A toothed belt lifts a cutting head and runs over an idler pulley at the top of a 12 mm aluminium plate. This piece carries the pulley and lets the belt be tightened. The plate has an upright slot, 12.2 mm wide and 24 high. An M5 jack screw comes down through the plate's edge, in the middle of its thickness, to draw the piece up; it is then clamped with an M10 nut and a 2 mm washer behind the plate. The pulley's two ball bearings have a 10 mm bore and measure 19 mm over their inner rings. They must start 1.5 mm in front of the plate, which puts the belt's middle 11 mm from it. A hard stop loads the pulley with 1,200 N downward. 300 a year.

Everything lies on one axis except the jack screw's thread, so this is a turned piece in 304 with one cross hole.

A 20 mm collar, 1.5 mm thick, bears on the plate's front and sets the bearings' distance. Behind it a 12 mm shank slides in the slot. It is 11.5 mm long, half a millimetre less than the plate, so the nut clamps the plate and not the shank's end. An M5 thread crosses the shank 6 mm behind the front face, in line with the jack screw. A relief groove parts the shank from the M10 thread.

In front, a 9.98 mm journal takes the bearings, and a groove 8 mm across, right at the end of their 19 mm, takes an E-clip. At the collar 1,200 N x 9.5 mm makes 11.4 N m, or 117 MPa on the journal, against a yield of about 205.

The model, in FreeCAD:

```python
"""Idler axle. Along z from the front face of the plate (SPINE_Y), toward the belt; y points up."""

import FreeCAD as App
import Part
from FreeCAD import Vector

SPINE_Y = (78, 90)
BELT_Y = 59.5
BELT_W = 15


def turned(profile):
    """Revolves a half section of (radius, z) about z."""
    points = [Vector(r, 0, z) for r, z in profile]
    face = Part.Face(Part.makePolygon(points + points[:1]))
    return face.revolve(Vector(0, 0, 0), Vector(0, 0, 1), 360)


shoulder, end = SPINE_Y[0] - BELT_Y - BELT_W - 2, SPINE_Y[0] - BELT_Y + 2
axle = turned([(0, -23), (4.2, -23), (5, -22.2), (5, -14.5), (3.9, -13.4), (3.9, -11.5), (6, -11.5), (6, 0), (10, 0), (10, shoulder), (4.99, shoulder), (4.99, end), (4, end), (4, end + 1.1), (4.99, end + 1.1),
               (4.99, end + 2.5), (4.5, end + 3), (0, end + 3)])
axle = axle.cut(Part.makeCylinder(5 / 2, 14, Vector(0, -7, -6), Vector(0, 1, 0)))

result = axle
Part.show(result)
```
